Design the central pinion of a 5:1 planetary gearbox. It is driven from above by a steel input hub and drives three planets. Heights count upwards from the top face of the planet carrier.

1. Planets: 27 teeth, module 1, 20 degrees, on a radius of 22.5 mm, from 0.5 to 16.5. The fixed ring has 72 teeth.
2. Play in each mesh is 0.05 mm, and the planets' teeth take half of it.
3. The input hub's lower end is at 25. Its bore is 12 mm and 17 deep.
4. The carrier is dished to -1.5 within 24 mm.
5. Torque is 2.39 N m steady and 7.16 peak, at up to 5,000 rpm, reversing.
6. It runs in grease for life.
7. Yearly need: 30,000.

A ring of 72 and planets of 27 leave 72 - 2 x 27 = 18 teeth, and 1 + 72/18 is the 5:1 wanted. At peak each mesh carries 7.16 / 0.009 / 3 = 265 N. Each tooth meets a planet more than twice a turn, so the flanks need a hard skin over a tough core: 16MnCr5, hobbed and given a thin case.

The teeth are 17 mm long and overlap the planets by 0.5 at each end, so small errors in height don't shorten the contact. They are 0.025 thin, and their ends are chamfered. Above them the neck is 15 mm, just under the 15.5 mm root, which lets the hob run out.

The shank has two jobs and two zones. A knurl beside the shoulder, 12.2 mm over its crests, bites into the hub and carries the torque. The ground end beyond it, 12.02 mm, centres the pinion. Peak torque shears the shank at about 21 MPa. Pinion and shank are one piece, so there is no joint at the teeth.

The model, in FreeCAD:

```python
"""Sun."""

import math
import FreeCAD as App
import Part
from FreeCAD import Vector

EDGE, LEAD = 0.3, 0.5  # broken edge, lead-in
TIGHT = 0.02
KNURLED = 0.2
PLATE_T = 15
POST_L = 150
OUT_H = 32
RING_H = 24
MODULE, PRESSURE, THIN = 1, 20, 0.025  # each wheel is thin by THIN: under 8 minutes of backlash
SUN_TEETH = 18
SUN_W = 17
CARRIER_SEAT = 28
CARRIER_T = 8
CARRIER_STEP = 1
CARRIER_TOP = CARRIER_SEAT + CARRIER_STEP + CARRIER_T
IN_BEARING_Z = 11
SUN_NECK_D, SUN_SHANK_D, SUN_SHANK_L, SUN_KNURL_L = 15, 12, 15.5, 6
SLEEVE_TAIL = 5
Z_GEAR = POST_L + PLATE_T
Z_RING = Z_GEAR + OUT_H
Z_INPUT = Z_RING + RING_H
Z_SLEEVE = Z_INPUT + IN_BEARING_Z - SLEEVE_TAIL


def polar(radius, degrees):
    return Vector(radius * math.cos(math.radians(degrees)), radius * math.sin(math.radians(degrees)), 0)


def broken(points):
    """A contour of (diameter, z) points; a third number chamfers that corner."""
    out = []
    for k, (d, z, *size) in enumerate(points):
        if not size:
            out.append((d, z))
            continue
        for d2, z2, *_ in (points[k - 1], points[(k + 1) % len(points)]):
            part = size[0] / math.hypot((d2 - d) / 2, z2 - z)
            out.append((d + (d2 - d) * part, z + (z2 - z) * part))
    return out


def section(points):
    """Half the section of a round piece."""
    half = [Vector(d / 2, 0, z) for d, z in broken(points)]
    return Part.Face(Part.makePolygon(half + half[:1]))


def turned(points):
    return section(points).revolve(Vector(0, 0, 0), Vector(0, 0, 1), 360)


def flank(teeth, thickness, radii):
    """Points (radius, degrees from the tooth's middle) of an involute."""
    pitch_r = MODULE * teeth / 2
    base_r = pitch_r * math.cos(math.radians(PRESSURE))

    def involute(r):
        a = math.acos(min(base_r / r, 1))
        return math.tan(a) - a

    return [(r, math.degrees(thickness / 2 / pitch_r + involute(pitch_r) - involute(r))) for r in radii]


def toothed(teeth, root_r, tip_r, thickness):
    """A spur outline with a tooth on +x."""
    start_r = max(root_r, MODULE * teeth / 2 * math.cos(math.radians(PRESSURE)))
    side = flank(teeth, thickness, [start_r, (2 * start_r + tip_r) / 3, tip_r])
    step, foot = 360 / teeth, side[0][1]
    edges = []
    for k in range(teeth):
        at = k * step
        rise = [polar(r, at - a) for r, a in side]
        fall = [polar(r, at + a) for r, a in reversed(side)]
        if start_r > root_r:
            edges.append(Part.makeLine(polar(root_r, at - foot), rise[0]))
        edges.append(Part.Arc(*rise).toShape())
        edges.append(Part.Arc(rise[-1], polar(tip_r, at), fall[0]).toShape())
        edges.append(Part.Arc(*fall).toShape())
        if start_r > root_r:
            edges.append(Part.makeLine(fall[-1], polar(root_r, at + foot)))
        edges.append(Part.Arc(polar(root_r, at + foot), polar(root_r, at + step / 2), polar(root_r, at + step - foot)).toShape())
    return Part.Face(Part.Wire(edges))


def wheel(teeth):
    return toothed(teeth, MODULE * (teeth / 2 - 1.25), MODULE * (teeth / 2 + 1), math.pi * MODULE / 2 - THIN)


def tip_d(teeth):
    return MODULE * (teeth + 2)


def tooth_ends(teeth, width):
    """What the chamfers take off both ends of a wheel."""
    inner, outer = tip_d(teeth) - 2 * EDGE, tip_d(teeth) + 2 * EDGE
    return [turned([(inner, z), (outer, z), (outer, z + way * 2 * EDGE)]) for z, way in ((0, 1), (width, -1))]


Z_SUN = Z_GEAR + CARRIER_TOP
SUN_SHOULDER = Z_SLEEVE - Z_SUN
SUN_STEM = [(SUN_NECK_D, SUN_W), (SUN_NECK_D, SUN_SHOULDER), (SUN_SHANK_D + KNURLED, SUN_SHOULDER), (SUN_SHANK_D + KNURLED, SUN_SHOULDER + SUN_KNURL_L - 1),
            (SUN_SHANK_D + TIGHT, SUN_SHOULDER + SUN_KNURL_L), (SUN_SHANK_D + TIGHT, SUN_SHOULDER + SUN_SHANK_L, LEAD), (0, SUN_SHOULDER + SUN_SHANK_L)]

sun = wheel(SUN_TEETH).extrude(Vector(0, 0, SUN_W))
for end in tooth_ends(SUN_TEETH, SUN_W):
    sun = sun.cut(end)
sun = sun.fuse(turned([(0, SUN_W), *SUN_STEM])).removeSplitter()  # the ground end centres it, the knurl drives it

result = sun
Part.show(result)
```
